A safety laser scanner stands in a corner of the robot and needs a bracket that holds its light level. Datum: the scanner's vertical axis at the top of the floor plate; y is the way it looks, z up.

The scanner weighs 0.5 kg and has a flat back, 80 mm wide, at y = -40. Its M4 threads are at x = ±20, 10 and 34 mm above its base. The light leaves 67 mm above the base and must lie at z = 101. A connector block hangs 18 mm below the base, and its cables leave sideways.

The 4 mm floor plate has 4.5 mm holes at (±15, -8) for screws from below. It also has two M4 jack screws, at (0, 10) and (0, -24), that push up for levelling. Nothing may reach the light. Van transport brings 5 N in any direction. Two per robot, 200 a year.

The load is trifling; what counts is that the angle stays where it was set. I use 4 mm S235, laser cut with a single bend and powder coated: a foot under the scanner and an upright behind it.

The light's height puts the scanner's base at z = 34, so the upright's 4.5 mm holes are at z = 44 and 68. The upright is 56 mm wide and stops at z = 78, 23 mm below the light. The connector block ends at z = 16, 12 mm above the foot.

The foot reaches forward to y = 15, 5 mm past the front jack screw. Its two holes at (±15, -8) are tapped M4, so the screws from below pull the foot down between the jacks, and the setting is clamped. The 4 mm plate gives these threads more than five turns, so no nuts are needed where no hand can reach.

The part in FreeCAD (millimetres):

```python
"""Scanner bracket. It stands under the scanner's axis, with its upright behind."""

import math
import FreeCAD as App
import Part
from FreeCAD import Vector

SKIN_T = 1.5  # steel of the skirts and the bay
STEEL_T, STEEL_R = 4, 4  # plate of the frame: thickness and inside bend radius
CLEAR = {3: 3.4, 4: 4.5, 5: 5.5, 6: 6.6, 8: 9}  # ISO 273 clearance holes
SKIRT_BOTTOM, SKIRT_TOP = 35, 130
BAND_BOTTOM = 153
FLOOR_Z = SKIRT_BOTTOM + SKIN_T
FLOOR_TOP = FLOOR_Z + STEEL_T
SCAN_Z = (SKIRT_TOP + BAND_BOTTOM) / 2
SCANNER_W = 80
SCANNER_BEAM = 67
SCANNER_SCREWS = [(x, z) for x in (-20, 20) for z in (10, 34)]
BRACKET_W, BRACKET_H, BRACKET_FOOT, BRACKET_SCREWS = 56, 78, 55, [(-15, -8), (15, -8)]

back, base = SCANNER_W / 2, SCAN_Z - SCANNER_BEAM - FLOOR_TOP
front = BRACKET_FOOT - back
outer = STEEL_R + STEEL_T
bend_y, bend_z = STEEL_R - back, outer  # axis of the bend


def point(y, z):
    """A point of the side profile."""
    return Vector(-BRACKET_W / 2, y, z)


def line(a, b):
    return Part.LineSegment(a, b).toShape()


def bend(radius):
    """The quarter arc from the foot up to the upright."""
    d = radius * math.sqrt(0.5)
    return Part.Arc(
        point(bend_y, bend_z - radius),
        point(bend_y - d, bend_z - d),
        point(bend_y - radius, bend_z),
    ).toShape()


profile = Part.Wire([
    line(point(front, 0), point(bend_y, 0)),
    bend(outer),
    line(point(-back - STEEL_T, bend_z), point(-back - STEEL_T, BRACKET_H)),
    line(point(-back - STEEL_T, BRACKET_H), point(-back, BRACKET_H)),
    line(point(-back, BRACKET_H), point(-back, bend_z)),
    bend(STEEL_R),
    line(point(bend_y, STEEL_T), point(front, STEEL_T)),
    line(point(front, STEEL_T), point(front, 0)),
])
bracket = Part.Face(profile).extrude(Vector(BRACKET_W, 0, 0))

holes = [
    Part.makeCylinder(2, 3 * STEEL_T, Vector(x, y, -STEEL_T))  # M4
    for x, y in BRACKET_SCREWS
]
holes += [
    Part.makeCylinder(CLEAR[4] / 2, 3 * STEEL_T, Vector(x, -back - 2 * STEEL_T, base + z), Vector(0, 1, 0))
    for x, z in SCANNER_SCREWS
]

result = bracket.cut(holes)
Part.show(result)
```
